To clean a mixing head, the user unscrews its rotor from the shaft while a spanner holds the shaft. The rotor sits inside a fixed ring and can only be reached from its open end. Design the hand tool that turns it.

- Rotor: 29.4 mm across, with two crossing slots, each 10 mm wide and 15 mm deep, between four claws. The claws' inner faces are on a 21 mm circle.
- The rotor's end is 1 mm inside the ring, which is 36 mm outside and 30 mm inside.
- Torque: 1 N m to loosen, the same to tighten.
- It must not touch the ring while turning.
- Washed with the head, in water and ethanol; kept loose on the bench.
- One supplied with each machine, 1,000 a year.

A flat blade across one slot can push two opposite claws at once, so the tool's blade and handle can be a single piece of sheet. I cut it by laser from 3 mm stainless steel 304, which needs no tooling and no coating, and tumble it to take off the sharp edges.

The blade is 27 mm wide. It reaches well past the claws' 21 mm inner circle and leaves 1.5 mm to the ring on each side when the user holds it central. It is 20 mm long. The slot's floor is 16 mm inside the ring's end, so the handle stays 4 mm clear of the ring.

As drawn, the key does not meet the rule about touching the ring: the slot is open at both ends, so a blade that is not held central slides about 1.5 mm and rubs the ring. The sheet alone is not enough. Before it is made, a half-round of the same steel, 15 mm long and 8.75 mm high, must be welded to each face of the blade, flush with its tip. The weld runs all round, so that no gap is left to hold dirt. With the 3 mm blade between them they make a guide 20.5 mm across, which turns inside the claws' 21 mm circle and lets the blade move only 0.25 mm off centre.

Twisting the blade with 1 N m gives 3 × 1,000 / (27 × 3²) = 12 MPa, which is low. The blade is loose in the 10 mm slot and turns a little before it bites, but it drops in easily.

The handle is a pair of wings, 70 mm across and 20 mm high. At their ends, 1 N m takes about 14 N from each finger. Their corners are rounded by 4 mm, and the inner corners at the blade by 3 mm.

CAD program (CadQuery, mm):

```python
"""Rotor key. The blade goes between the rotor's claws; the wings are the handle."""

import cadquery as cq

CLAW_H = 15
ROTOR_KEY_W = 27
ROTOR_KEY_L = 70
ROTOR_KEY_H = 40
ROTOR_KEY_T = 3

neck = ROTOR_KEY_H / 2 - CLAW_H - 5
side = [
    (ROTOR_KEY_L / 2, -ROTOR_KEY_H / 2),
    (ROTOR_KEY_L / 2, neck),
    (ROTOR_KEY_W / 2, neck),
    (ROTOR_KEY_W / 2, ROTOR_KEY_H / 2),
]
neck_corners = cq.selectors.BoxSelector(
    (-ROTOR_KEY_W / 2 - 1, neck - 1, 0),
    (ROTOR_KEY_W / 2 + 1, neck + 1, ROTOR_KEY_T),
)

key = (
    cq.Workplane("XY")
    .polyline(side + [(-x, y) for x, y in side[::-1]])
    .close()
    .extrude(ROTOR_KEY_T)
    .edges("|Z")
    .edges(neck_corners)
    .fillet(3)
    .edges("|Z")
    .edges("<X or >X")
    .fillet(4)
    .edges("|Z")
    .edges(">Y")
    .fillet(1)
)

result = key
```
